Two of these linings sit in the screw brake of a hand hoist, one on each side of a steel ratchet wheel, and hold the load when the hand lets go.

- The two steel flanges that clamp the stack are 70 mm across.
- Each lining lies loose on a ground boss, 38 mm in diameter and 13.3 mm long. The boss also carries the ratchet wheel, 7.8 mm thick. The flange that screws down on the stack has a recess for the boss's end, 39 mm in diameter and 3.5 mm deep.
- Clamping force: 16.7 kN at rated load, 21 kN at proof load.
- Friction of at least 0.3 against steel, dry.
- The brake can follow 3 mm of wear, shared by the two linings.
- It slips under load each time the load is lowered, so it gets warm.
- 4,000 a year.

Friction of 0.3, dry and warm, calls for a brake lining bonded with phenolic resin, a bakelite. I hot press it as a plain flat ring, which gives an even thickness straight from the mould.

The outside takes the full 70 mm of the steel flanges, since torque grows with radius. The bore is 38.8 mm, so the ring stays free on the 38 mm boss and can settle flat as it wears. That leaves 2,666 mm² of face: 16.7 kN makes 6.3 MPa, and the proof load 7.9 MPa.

The boss leaves 5.5 mm for two linings beside the wheel. At 2.5 mm each they fill 5 mm of it, and the boss stands 0.5 mm into the flange's recess. When the brake has used up its 3 mm, each ring still has 1 mm left, but the boss meets the floor of the recess: steel then bears on steel, the linings are no longer clamped and the load can fall. Both rings must therefore be changed by the time the two together are down to 3 mm, which is 1 mm short of that point.

The part in OpenSCAD (millimetres):

```openscad
// Friction disc.

$fn = 96;

BRAKE_R = 35;
BOSS_R = 19;
DISC_T = 2.5;

eps = 0.01;

difference() {
    cylinder(r = BRAKE_R, h = DISC_T);
    translate([0, 0, -eps])
        cylinder(r = BOSS_R + 0.4, h = DISC_T + 2 * eps);
}
```
